In a two-jaw air gripper each jaw has its own piston, and a small gear wheel between two racks makes them move equally. Please design the wheel, 400 a year.

- The racks are 10 mm wide and lie on opposite sides, pitch lines 18 mm apart. Their teeth will be cut to match yours.
- It turns on a fixed 6 mm axle with two bought flanged bushes, 6 × 8 × 4 mm, flange 12 × 1 mm, one pressed into each end.
- Floor and cover of its well are 13.3 mm apart, flanges included. The well is 21 mm in diameter.
- Each 80 mm stroke turns it about 1.4 times.
- When one jaw is blocked, each rack loads it with 643 N.
- It is slid along its axle into both racks at once, by hand.
- A gripped part may shift 0.5 mm at most through play in the whole drive.

With pitch lines 18 mm apart, module 1 gives 18 teeth. Module 1.5 would give 12, which are undercut at 20° unless I shift the profile; 18 just escapes that. Bending at the tooth root is about 643 / (10 × 1 × 0.31) = 207 MPa, comfortable for 16MnCr5 with a hardened case.

The wheel is 11 mm wide. With two 1 mm flanges that leaves 0.3 mm of end float between floor and cover. The 8 mm bore for the bushes leaves 3.75 mm of metal under the teeth.

I turn the blank, hob it, case harden it and grind only the bore. The teeth stay unground, so I thin them for 0.08 mm of backlash to absorb hardening distortion. That is a small share of the 0.5 mm allowed. Both ends of the teeth are chamfered 0.8 mm, so the wheel finds its way into two racks when it is slid in. The bore has a 0.3 mm lead-in at each end for pressing the bushes.

CAD program (build123d, mm):

```python
"""Pinion."""

import math
from build123d import *

LEAD = 0.3  # lead-in at each end of the bore, for the bushes
MODULE, TEETH, PRESSURE, BACKLASH = 1, 18, 20, 0.08
TOOTH_LEAD = 0.8  # the teeth's ends are chamfered, to slide into mesh
PITCH_R = MODULE * TEETH / 2
PINION_W, PINION_BORE = 11, 8
UP = (0, 0, 1)
DOWN = (0, 0, -1)
BELOW = (Align.CENTER, Align.CENTER, Align.MAX)


def facing(out, point):
    """A place on a face that looks that way."""
    return Plane(point, z_dir=out).location


def bore(d, deep, lead=0):
    """A flat-bottomed hole at each place, with its lead-in."""
    Cylinder(d / 2, deep, align=BELOW, mode=Mode.SUBTRACT)
    if lead:
        Cone(d / 2, d / 2 + lead, lead, align=BELOW, mode=Mode.SUBTRACT)


angle = math.radians(PRESSURE)
base, tip, root = PITCH_R * math.cos(angle), PITCH_R + MODULE, PITCH_R - 1.25 * MODULE
involute = lambda a: math.tan(a) - a
half = lambda r: (math.pi * MODULE / 2 - BACKLASH) / (2 * PITCH_R) + involute(angle) - involute(math.acos(min(base / r, 1)))
at = lambda r, side: (r * math.cos(half(r)), side * r * math.sin(half(r)))
radii = [base + (tip - base) * (k / 6) ** 1.5 for k in range(7)]
with BuildPart() as pinion:
    with BuildSketch():
        with BuildLine():
            for side in (-1, 1):
                Line(at(root - 1, side), at(base, side))
                Spline(*[at(r, side) for r in radii])
            ThreePointArc(at(tip, -1), (tip, 0), at(tip, 1))
            Line(at(root - 1, -1), at(root - 1, 1))
        tooth = make_face(mode=Mode.PRIVATE)
        Circle(root)
        with PolarLocations(0, TEETH):
            add(tooth)
    extrude(amount=PINION_W)
    with BuildSketch(Plane.XZ):
        for z, inward in ((0, 1), (PINION_W, -1)):
            Polygon(*[(tip - TOOTH_LEAD, z), (tip + 1, z), (tip + 1, z + inward * (TOOTH_LEAD + 1))][::inward], align=None)
    revolve(axis=Axis.Z, mode=Mode.SUBTRACT)
    with Locations(facing(UP, (0, 0, PINION_W)), facing(DOWN, (0, 0, 0))):
        bore(PINION_BORE, PINION_W, lead=LEAD)

result = pinion.part
```
